- Carries one wheel's suspension at the end of an aluminium 6061 cross beam.
- Datum: x outward from the beam's end, y from its middle, z from the ground, in mm.
- The beam is a 40 square tube with a 5 wall, z 135 to 175; its inside needs a drain.
- Two forked arms turn on 8 mm bolts along y, at x 18, z 110 and 152. Each fork is 54.6 wide, or 56.6 over its bush flanges, with a 32.4 gap; its ends have a 9 radius, and it deepens to 24 at 20 from the pivot. Both arms swing together, from 20° below level to 4° above.
- The bolts' shoulders are 70 long.
- A damper eye, 10 wide and 14 across, sits at x 21, z 222, on a bolt with a 30 shoulder. The damper runs outward from it, 24° to 43° below level; its body is 18 across from 16 beyond the eye's centre, and its spring collar 28 across from 23.
- Worst case: the damper pushes 7.9 kN inboard and 3.4 kN up. Or 4 kN fore and aft at the wheel, 162 outboard of the arm pivots.
- Wet, gritty streets; 400 a year.

Each arm bolt wants support on both sides of each prong, so the tower is a central column with a cheek outside each prong. It is milled from 6061, which can be welded to the beam; the pivot holes are reamed in line after welding, because the heat moves them.

The column is 30 mm wide and the cheeks 6.5 mm. That leaves slots of 13.5 mm, with 0.2 mm of play outside the bush flange. The slots stop 8 mm from the back, 1 mm clear of the arms' ends.

Above the arms only the column goes on, up to a 10.4 mm clevis. Its narrow span matters: 8.6 kN bends the damper's bolt with 4300 N × 7.6 mm / 49.3 mm³ = 663 N/mm², of about 1100 for class 12.9. Pockets 18 mm wide lighten the column and leave 6 mm ribs. A 6 mm hole vents and drains the beam.

CAD program (FreeCAD, mm):

```python
"""Tower. A ribbed block, whose column carries the damper's 8.6 kN from a narrow clevis down to the arms' pivots."""

import math
import FreeCAD as App
import Part
from FreeCAD import Vector

TYRE_D = 210
AXLE_Z = TYRE_D / 2
PIVOT_D = 8
PIVOT_X = 115
ARM_L = 100
ARM_GAP = 42
ARM_SLOPE = 13
END_PLAY = 0.2
TOWER_X, TOWER_W, TOWER_DEPTH, TOWER_Z, TOWER_R = 97, 70, 29, (98, 232), 8
TOWER_COLUMN_W, TOWER_CHEEK, TOWER_TAPER_Z, TOWER_CORNER_R, TOWER_NECK_R = 30, 6.5, (166, 200), 4, 12  # each prong of an arm stands between the column and a cheek
TOWER_BACK, TOWER_RIB_Z, TOWER_POCKET_R = 8, (123.5, 134), 4.5
TOWER_POCKET_W, TOWER_POCKET_FLOOR, TOWER_TIE_Z, TOWER_HEAD_Z, TOWER_EYE_FLOOR = 18, 5, (167, 175), 211, 11
TOWER_HOLE_D, TOWER_HOLE_Z = 6, 143  # vents and drains the welded beam
UPRIGHT_PIVOTS = (-17.5, -17.5 + ARM_GAP)
PIVOT_ZS = [AXLE_Z + z + ARM_L * math.sin(math.radians(ARM_SLOPE)) for z in UPRIGHT_PIVOTS]
DAMPER_TOP = (118, 222)
EYE_W = 10

TOWER_PINS = [(PIVOT_X - TOWER_X, z) for z in PIVOT_ZS] + [(DAMPER_TOP[0] - TOWER_X, DAMPER_TOP[1])]
TOWER_BELOW, TOWER_ABOVE = TOWER_Z[0] - TOWER_R, TOWER_Z[1] + TOWER_R  # the milled rooms run out past both ends


def tower_pockets():
    """The milled rooms: the prongs' slots, the column's pockets, and the clevis of the damper's eye."""
    def room(floor, y, width, low, high):
        box = Part.makeBox(TOWER_DEPTH, width, high - low, Vector(floor, y - width / 2, low))
        corners = [e for e in box.Edges if abs(e.CenterOfMass.x - floor - TOWER_DEPTH / 2) < 1e-6]
        return box.makeFillet(TOWER_POCKET_R, corners)
    inner, outer = TOWER_COLUMN_W / 2, TOWER_W / 2 - TOWER_CHEEK
    rooms = []
    for side in (-1, 1):
        rooms.append(room(TOWER_BACK, side * (inner + outer) / 2, outer - inner, TOWER_BELOW, TOWER_RIB_Z[0]))
        rooms.append(room(TOWER_BACK, side * (inner + outer) / 2, outer - inner, TOWER_RIB_Z[1], TOWER_TAPER_Z[1]))
        rooms.append(room(TOWER_BACK, side * 2 * inner, 2 * inner, TOWER_TAPER_Z[0] - TOWER_CORNER_R, TOWER_HEAD_Z))
    for low, high in ((TOWER_BELOW, TOWER_RIB_Z[0]), (TOWER_RIB_Z[1], TOWER_TIE_Z[0]), (TOWER_TIE_Z[1], TOWER_HEAD_Z)):
        rooms.append(room(TOWER_POCKET_FLOOR, 0, TOWER_POCKET_W, low, high))
    rooms.append(room(TOWER_EYE_FLOOR, 0, EYE_W + 2 * END_PLAY, TOWER_TAPER_Z[1], TOWER_ABOVE))
    return rooms


half = [(TOWER_W / 2, TOWER_Z[0]), (TOWER_W / 2, TOWER_TAPER_Z[0]), (TOWER_COLUMN_W / 2, TOWER_TAPER_Z[1]), (TOWER_COLUMN_W / 2, TOWER_Z[1])]
points = [Vector(0, y, z) for y, z in half + [(-y, z) for y, z in half[::-1]]]
outline = Part.Face(Part.makePolygon(points + points[:1]))
tower = outline.extrude(Vector(TOWER_DEPTH, 0, 0))
for z, radius in ((TOWER_TAPER_Z[1], TOWER_NECK_R), (TOWER_TAPER_Z[0], TOWER_CORNER_R)):
    corners = [e for e in tower.Edges
               if abs(e.CenterOfMass.z - z) < 1e-6 and abs(e.CenterOfMass.x - TOWER_DEPTH / 2) < 1e-6]
    tower = tower.makeFillet(radius, corners)
ends = [e for e in tower.Edges
        if abs(e.CenterOfMass.x - TOWER_DEPTH) < 1e-6 and min(abs(e.CenterOfMass.z - z) for z in TOWER_Z) < 1e-6]
tower = tower.makeFillet(TOWER_R, ends)

for pocket in tower_pockets():
    tower = tower.cut(pocket)
tower = tower.removeSplitter()

for x, z in TOWER_PINS:
    tower = tower.cut(Part.makeCylinder(PIVOT_D / 2, 2 * TOWER_W, Vector(x, -TOWER_W, z), Vector(0, 1, 0)))
tower = tower.cut(Part.makeCylinder(TOWER_HOLE_D / 2, TOWER_POCKET_FLOOR, Vector(0, 0, TOWER_HOLE_Z), Vector(1, 0, 0)))

result = tower.removeSplitter()
Part.show(result)
```
